On a shaft-testing rig, every shaft is pushed endways against one datum face. Please design the hard insert that forms it.

It sits in a white plastic plate 20 mm thick, in a round seat 64 mm in diameter and 17 mm deep. The seat's floor is 3 mm of plastic, and the insert's face must be flush with the plate. The seat is open at the top over a width of 47 mm, so the insert goes in from the front. An M5 set screw with a flat point holds it. The screw comes in from the side, parallel to the face and 10 mm behind it, 17 mm above the seat's centre.

Steel shafts of 20 to 40 mm, up to 10 kg, strike it with up to 600 N. Their ends may be sharp, and lightly oiled. Five a year.

Sharp shaft ends would soon dent plastic and shift the datum, so the face is steel. C45 is turned from bar and blackened; that thin layer and the shafts' oil are enough indoors.

The disc is 63.75 mm in diameter, 0.25 mm under the seat, so it slips in by hand. It fills the seat's 17 mm depth. At that thickness it stays stiff and carries a knock out to the rim of the 3 mm floor, where a local blow would bend the plastic.

A groove 5.2 mm wide runs right round, centred 10 mm behind the face, with its floor at 58 mm diameter. The set screw's point enters it and locks the disc endways. Because the groove is continuous, the disc fits at any angle. Both rims have 1 mm chamfers.

The model, in build123d:

```python
"""Stop disc. Its back is at z = 0, and the face that the shafts strike is at z = 17."""

from build123d import *

EDGE = 1  # chamfer of turned ends
SUPPORT_T = 20
DISC_D = 64
DISC_PLAY = 0.25
DISC_T = 17  # the floor of its seat takes the shaft's knock
DISC_GROOVE = (5.2, 3)  # takes the tip of the set screw
UP = (Align.CENTER, Align.CENTER, Align.MIN)

with BuildPart() as disc:
    Cylinder((DISC_D - DISC_PLAY) / 2, DISC_T, align=UP)
    chamfer(disc.edges().filter_by(GeomType.CIRCLE), EDGE)
    with BuildSketch(Plane.XY.offset(DISC_T - SUPPORT_T / 2)):
        Circle(DISC_D / 2)
        Circle(DISC_D / 2 - DISC_GROOVE[1], mode=Mode.SUBTRACT)
    extrude(amount=DISC_GROOVE[0] / 2, both=True, mode=Mode.SUBTRACT)

result = disc.part
```
